Two hydraulic cylinders push backward against this cross member, which is welded between the side walls of a turret, 420 mm apart, and twelve are needed a year. One cylinder pushes with up to 126 kN through two fork plates, 33.5 mm to each side of the middle, whose feet stand from 1,120 to 1,265 mm above the shop floor; the other pushes with up to 80 kN, 160 mm off the middle, on feet from 1,180 to 1,320 mm. The feet meet the member's front face 1,090 mm behind the slew axis, the side walls end at 1,140 mm, and the roof above lies at 1,400 mm.

The member works as a short beam between the walls. Taken as simply supported, it sees 63 kN x 0.1765 m = 11.1 kN m from the middle cylinder and about 2.3 kN m more from the other.

I use a solid flat bar, 250 mm high and 40 mm thick. Its section modulus is 250 x 40² / 6 = 66,700 mm³, so the stress is about 201 MPa at full pressure, 58% of the 345 MPa at which S355 of this thickness yields. A 25 mm plate would reach 515 MPa and bend for good. A welded box would be lighter, but it needs four plates and inner stiffeners behind each fork.

The bar spans from 1,090 to 1,340 mm above the floor, so every foot has at least 20 mm of face beyond it for its weld. It is sawn to 420 mm and needs no holes.

The model, in CadQuery:

```python
"""Rear beam, drawn lying flat: x runs across from the turret's middle, y up from the lower edge (1,090 mm above the floor), z forward from the rear face (1,130 mm behind the slew axis)."""

import cadquery as cq

CHEEK_X = 210
BEAM_T = 40
BEAM_H = 250

result = cq.Workplane("XY").box(2 * CHEEK_X, BEAM_H, BEAM_T, centered=(True, False, False))
```
